Behind a servo motor's rear shield sits an encoder, 58 mm in diameter, with arms reaching 44.5 mm to both sides. It lies between 8 and 36 mm behind the shield's face and needs a closed, earthed cover to IP54. The shield's face is 117 mm square with 9.5 mm corner cuts. About the shaft's centre it has M5 threads at 49.5 mm both ways and two 4 mm dowels at 51.5 mm to each side and 20 mm up, standing 8 mm out. A lid, hollow by 5 mm and with 0.8 mm lands of its own round its screws, closes the rear, and 1 mm gaskets at both joints want a gap of 0.8 mm. On top, 28 mm to one side, goes a connector with a 25.4 mm square flange, four M3 x 8 screws on a 19.8 mm square and a 14 mm cable bush. The flange is 3 mm thick and comes with its own seal. 2,000 a year.

The cover is a square tube, open at both ends, so the encoder can be inspected with only the lid off. Pressure die casting in A380 gives thin walls with posts, ribs and pad in one shot. The walls are 3.5 to 3.9 mm thick, with 0.7° of draft outside.

It is 33 mm long. With the hollow lid this leaves over 3 mm behind the encoder.

Four corner posts take the long M5 screws that hold lid and tube together. At the front each has a land 0.8 mm high, which sets the gasket's gap and earths the tube. Two ribs with 4.2 mm holes slip over the dowels and carry the tube while the screws are out.

The connector's seat is milled 38 mm across, to clear the flange's 36 mm diagonal. The wall is thickened there to 7.6 mm, so the M3 threads, drilled 6.6 mm deep, end blind and let no water in.

The model, in FreeCAD:

```python
"""Feedback housing.

The shaft's axis is z, which points rearward; y is up, and x points right as seen from behind.
z = 0 is the tube's front end, 0.8 behind the shield's face; the lands reach forward to that face.
"""

import math
import FreeCAD as App
import Part
from FreeCAD import Vector

HALF = 95  # only sizes the box that trims the tube's ends
DIE_STOCK = 0.5  # left on pressure die castings
TAP_DRILL = {3: 2.5, 4: 3.3, 5: 4.2, 6: 5.0, 8: 6.8, 12: 10.2, 16: 14.5, 25: 23.5}
CLEARANCE = {3: 3.4, 4: 4.5, 5: 5.5, 6: 6.6, 8: 9}
THIN_GAP = 0.8
LAND_D = 8.5  # the seat round a cover's screw; the gasket passes inside it
BOSS_HALF = 58.5
BOSS_CUT = 9.5
COVER_SCREW_AT = 49.5
DOWELS = [(51.5, 20), (-51.5, 20)]
DOWEL_RIB_D = 9
DOWEL_DRILL, DOWEL_HOLE = 9.5, 4.2  # depth and size of the holes for the dowels
COVER_L, COVER_WALL, COVER_DRAFT = 33, 3.5, 0.7
COVER_POST = 6.5  # how far a corner post reaches past its screw
SOCKET_X, SOCKET_SEAT_D, SOCKET_SEAT = 28, 38, 57.6  # the encoder's connector, toward +x
SOCKET_PAD_T, SOCKET_THREAD, SOCKET_DRILL = 7.6, 5.8, 6.6  # the connector's screws end blind
WIRE_HOLE_D = 14
SOCKET_FLANGE = 25.4
SOCKET_HOLES = 19.8
QUARTERS = [(1, 1), (-1, 1), (-1, -1), (1, -1)]
X, Y, Z = Vector(1, 0, 0), Vector(0, 1, 0), Vector(0, 0, 1)


def tan(degrees):
    return math.tan(math.radians(degrees))


def four(x, y):
    return [(i * x, j * y) for i, j in QUARTERS]


def frustum(half, start, end):
    """A square block from start to end, drafted on all four sides."""
    top = half - (end - start) * tan(COVER_DRAFT)
    block = Part.makeWedge(-half, start, -half, -top, -top, half, end, half, top, top)
    return block.rotated(Vector(0, 0, 0), X, 90)


def octagon(half, cut, start, end):
    """A drafted square block whose corners are cut off."""
    corners = frustum((2 * half - cut) / math.sqrt(2), start, end)
    return frustum(half, start, end).common(corners.rotated(Vector(0, 0, 0), Z, 45))


def all_round(quarter):
    """A closed line from the corners of its first quarter, mirrored about both axes."""
    half = quarter + [(-x, y, r) for x, y, r in quarter[::-1]]
    return half + [(-x, -y, r) for x, y, r in half]


def rounds(corners, z):
    """Each corner of a closed line, as (point,) if it is sharp, or as (start, middle, end) of its arc."""
    out = []
    for before, corner, after in zip(corners[-1:] + corners, corners, corners[1:] + corners[:1]):
        point = Vector(corner[0], corner[1], z)
        if len(corner) == 2:
            out.append((point,))
            continue
        back, on = ((Vector(c[0], c[1], z) - point).normalize() for c in (before, after))
        half, inward = back.getAngle(on) / 2, (back + on).normalize()
        leg, centre = corner[2] / math.tan(half), point + inward * (corner[2] / math.sin(half))
        out.append((point + back * leg, centre - inward * corner[2], point + on * leg))
    return out


def outline(corners, z):
    """A closed wire through corners (x, y), or (x, y, radius) where one is rounded."""
    turns = rounds(corners, z)
    edges = []
    for turn, following in zip(turns, turns[1:] + turns[:1]):
        if len(turn) > 1:
            edges.append(Part.Arc(*turn).toShape())
        edges.append(Part.LineSegment(turn[-1], following[0]).toShape())
    return Part.Wire(edges)


def tapped(size, thread, depth, mouth, direction):
    """A blind tapped hole, from its mouth down: thread and tap drill."""
    core = Part.makeCylinder(TAP_DRILL[size] / 2, depth, mouth, direction)
    return Part.makeCylinder(size / 2, thread, mouth, direction).fuse(core)


def drilled(d, depth, mouth, direction):
    """A blind hole, from its mouth down, with the drill's point."""
    point = Part.makeCone(d / 2, 0, d / 2 / tan(59), mouth + direction * depth, direction)
    return Part.makeCylinder(d / 2, depth, mouth, direction).fuse(point)


def boss_room(half, post):
    """The inside of the tube, before the connector's pad: a square with a post in each corner."""
    edge = COVER_SCREW_AT - post
    return all_round([(half, edge, 2), (edge, edge, post), (edge, half, 2)])


SOCKET = Vector(SOCKET_X, SOCKET_SEAT, COVER_L / 2)


def cover_room(grow):
    """The inside of the feedback housing, with a pad under the connector."""
    half = BOSS_HALF - COVER_WALL + grow
    corners = boss_room(half, COVER_POST - grow)
    pad, edge = SOCKET_SEAT - SOCKET_PAD_T + grow, SOCKET_X - SOCKET_FLANGE / 2 - 1
    return [corners[0], (*corners[1][:2], 5), (corners[2][0], pad, 1), (edge, pad, 2), (edge - 4, half, 2), *corners[3:]]


def dowel_rib(x, y, r):
    """Round the dowel at x, y, and straight into the wall."""
    tip, wall = (math.copysign(reach, x) for reach in (abs(x) - r, BOSS_HALF - COVER_WALL / 2))
    return [(tip, y - r, r - 0.5), (wall, y - r), (wall, y + r), (tip, y + r, r - 0.5)]


def feedback_housing_casting():
    start, end = -THIN_GAP - DIE_STOCK, COVER_L + DIE_STOCK
    casting = octagon(BOSS_HALF, BOSS_CUT, start, end)
    casting = casting.cut(Part.makeLoft([outline(cover_room(0), start), outline(cover_room(-0.8), end)], True, True))
    for x, y in DOWELS:  # ribs for the dowels
        sections = [outline(dowel_rib(x, y, DOWEL_RIB_D / 2 + grow), z) for grow, z in ((-0.3, start), (0.5, end))]
        casting = casting.fuse(Part.makeLoft(sections, True, True))
    return casting.removeSplitter()


housing = feedback_housing_casting()
housing = housing.common(Part.makeBox(2 * HALF, 2 * HALF, COVER_L, Vector(-HALF, -HALF, 0)))

for x, y in four(COVER_SCREW_AT, COVER_SCREW_AT):  # lands
    front = Vector(x, y, -THIN_GAP)
    housing = housing.fuse(Part.makeCylinder(LAND_D / 2, THIN_GAP, front))
    housing = housing.cut(Part.makeCylinder(CLEARANCE[5] / 2, THIN_GAP + COVER_L, front))

for x, y in DOWELS:
    housing = housing.cut(drilled(DOWEL_HOLE, DOWEL_DRILL, Vector(x, y, 0), Z))

# the seat's seam is turned clear of the wall
housing = housing.cut(Part.makeCylinder(SOCKET_SEAT_D / 2, 2, SOCKET, Y).rotated(SOCKET, Y, 90))
housing = housing.cut(Part.makeCylinder(WIRE_HOLE_D / 2, SOCKET_PAD_T + 2, SOCKET, -Y))
for x, z in four(SOCKET_HOLES / 2, SOCKET_HOLES / 2):
    housing = housing.cut(tapped(3, SOCKET_THREAD, SOCKET_DRILL, SOCKET + Vector(x, 0, z), -Y))

result = housing.removeSplitter()
Part.show(result)
```
